- Holds one floodlight in the port bow of a submersible, sunk below the outer skin.
- Coordinates from the dome's centre, mm: x forward, y to port, z up.
- It fits a triangular opening in a 6 mm plastic panel, with corners at (x, z) = (−770, 95), (−270, 95) and (−585, 295), each rounded 18. Its rim is to end flush with the curved skin.
- Lamp: 110 diameter, 60 high, on an M16 stem 24 long with a 14.8 mm nut behind. Its seat is centred on x = −572, y = 1,076, z = 165.
- Aim: for each 1 outward, 0.33 forward and 0.35 up.
- Flooded on both sides, down to 300 m.
- Three needed a year.

The lamp's aim tilts the floor by 26 degrees in two directions, while the rim has to follow a double curve. A mould for that would serve three pieces a year, so I print the well in PA12 and paint it.

It is one cup. The whole floor lies in the lamp's plane, so the lamp needs no wedge. The floor is 6 mm thick, which leaves 18 mm of stem for the nut, and has a 17.5 mm hole. The side walls are 4 mm; with the sea on both faces they carry only handling loads.

The outline is 1 mm smaller than the opening all round, for the adhesive and the print's tolerance. At the usual ±0.3%, its 431 mm length may come out 1.3 mm over or under, which is 0.65 mm at each end. A gap of 0.15 mm would give only 0.3 mm to spare over the length, and a long well wouldn't enter. With 1 mm, between 0.35 and 1.65 mm is left at each end, so I bond the well with a paste adhesive that fills 2 mm, and wedges keep it centred until that sets. The bond has the panel's full edge to grip, and no screw heads show. A lamp is changed from behind, by its nut.

CAD program (CadQuery, mm):

```python
"""Upper lamp well port."""

import math
import cadquery as cq

UPPER = 1
LOWER = -1
LAMP_PANEL_Y = 955
SPLIT_Z = 10
STATIONS, STRIPS = range(-135, -905, -70), 40
BEAM_X, HALF_BEAM, BELT_RADIUS, BELT_ARC = -1800, 1545, 2760, -820
BELT = [(-135, 1035), (-260, 1095), (-540, 1235), (-820, 1365), (-1300, 1500)]
SECTIONS = {
    UPPER: [(-135, 1045, 370, 740, 840, 965, 520, 85), (-260, 1045, 375, 745, 845, 980, 520, 85), (-820, 1050, 420, 880, 860, 900, 400, 85),
            (-1300, 1050, 430, 880, 900, 930, 380, 105), (-2000, 985, 420, 850, 860, 830, 280, 128)],
    LOWER: [(-135, -1045, 370, 740, -840, 965, -540, -115), (-260, -1045, 375, 745, -845, 980, -540, -115), (-820, -1065, 600, 880, -1000, 880, -480, -100),
            (-1300, -1050, 700, 930, -1080, 900, -480, -55), (-2000, -1010, 720, 950, -1060, 850, -440, -25)]}
BELT_LEDGE, BELT_CHAMFER, BELT_DRAFT = 70, 50, 2.6
LAMP_WELL = [(-770, 95), (-270, 95), (-585, 295)]
WELL_CORNER, WELL_FLOOR, WELL_SLOPE = 18, (-450, 1060), (0.33, 0.35)
WELL_GAP, WELL_WALL = 1, 4  # the gap holds the adhesive, and takes up the print's tolerance of 0.65 at each end
ROUND_LAMP = (-572, 165)
CLEAR = {16: 17.5}


def between(rows, x):
    """The values at x on smooth curves through the rows that never overshoot them."""
    rows = sorted(rows)
    k = max(0, min(len(rows) - 2, sum(row[0] <= x for row in rows) - 1))

    def slope(i, c):
        p, q = [(rows[j + 1][c] - rows[j][c]) / (rows[j + 1][0] - rows[j][0]) for j in (max(i - 1, 0), min(i, len(rows) - 2))]
        return 2 * p * q / (p + q) if p * q > 0 else 0

    a, b = rows[k], rows[k + 1]
    h = b[0] - a[0]
    t = (x - a[0]) / h
    return [(1 + 2 * t) * (1 - t) ** 2 * a[c] + t * (1 - t) ** 2 * h * slope(k, c) + t * t * (3 - 2 * t) * b[c] + t * t * (t - 1) * h * slope(k + 1, c) for c in range(1, len(a))]


def bezier(points, t):
    while len(points) > 1:
        points = [(a[0] + (b[0] - a[0]) * t, a[1] + (b[1] - a[1]) * t) for a, b in zip(points, points[1:])]
    return points[0]


def steps(first, last, count):
    return [first + (last - first) * k / count for k in range(count + 1)]


def belt_width(x):
    if x <= BELT_ARC:
        return HALF_BEAM - BELT_RADIUS + math.sqrt(BELT_RADIUS ** 2 - (x - BEAM_X) ** 2)
    return between(BELT, x)[0]


def quarter(x, half):
    """The skin's section (y, z) from the centre line to just past the split in the belt."""
    width, (crown, y1, y2, z2, y3, z3, edge) = belt_width(x), between(SECTIONS[half], x)
    ledge = min(BELT_LEDGE, 20 + (width - BELT[0][1]) / 4)
    flank = [bezier([(0, crown), (y1, crown), (y2, z2), (y3, z3), (width - ledge, edge + half * BELT_CHAMFER)], t) for t in steps(0, 1, STRIPS)]
    lean = math.tan(math.radians(BELT_DRAFT))
    face = width - abs(edge - SPLIT_Z) * lean
    belt = [bezier([flank[-1], (face - 27 * lean, edge + half * 27), (face + 10 * lean, edge - half * 10)], 1 - t ** 1.15) for t in steps(1, 0, 9)[1:]]
    return flank + belt + [(width + 30 * lean, SPLIT_Z - half * 30)]


def under_skin():
    """The room inside the skin, which runs over the belt from below."""
    sections = [quarter(x, LOWER)[:-1] + [(belt_width(x), SPLIT_Z)] + quarter(x, UPPER)[-2::-1] for x in STATIONS]
    inside = [j for j in range(len(sections[0])) if any(section[j][0] > LAMP_PANEL_Y - 15 for section in sections)]
    rows = [section[max(inside[0] - 1, 0):inside[-1] + 2] for section in sections]
    back = min(y for row in rows for y, z in row) - 400
    wires = []
    for x, row in zip(STATIONS, rows):
        closed = row + [(back, row[-1][1]), (back, row[0][1])]
        wires.append(cq.Wire.makePolygon([cq.Vector(x, y, z) for y, z in closed], close=True))
    return cq.Workplane(obj=cq.Solid.makeLoft(wires, True))


def well_floor():
    """Where the round lamp stands; z points out of the floor."""
    (x, z), (run, rise) = ROUND_LAMP, WELL_SLOPE
    y = WELL_FLOOR[1] - run * (x - WELL_FLOOR[0]) - rise * abs(z - LAMP_WELL[0][1])
    return cq.Plane(origin=(x, y, z), normal=(run, 1, rise))


floor = well_floor()


def pit(inset, depth):
    above_floor = cq.Workplane(floor).workplane(offset=-depth).rect(2000, 2000).extrude(2000)
    return (
        cq.Workplane("XZ")
        .polyline(LAMP_WELL)
        .close()
        .offset2D(-inset)
        .extrude(-HALF_BEAM)
        .edges("|Y")
        .fillet(WELL_CORNER - inset)
        .intersect(above_floor)
    )


cup = pit(WELL_GAP, 6).intersect(under_skin())
lamp_hole = cq.Workplane(floor).circle(CLEAR[16] / 2).extrude(10, both=True)

result = cup.cut(pit(WELL_GAP + WELL_WALL, 0)).cut(lamp_hole)
```
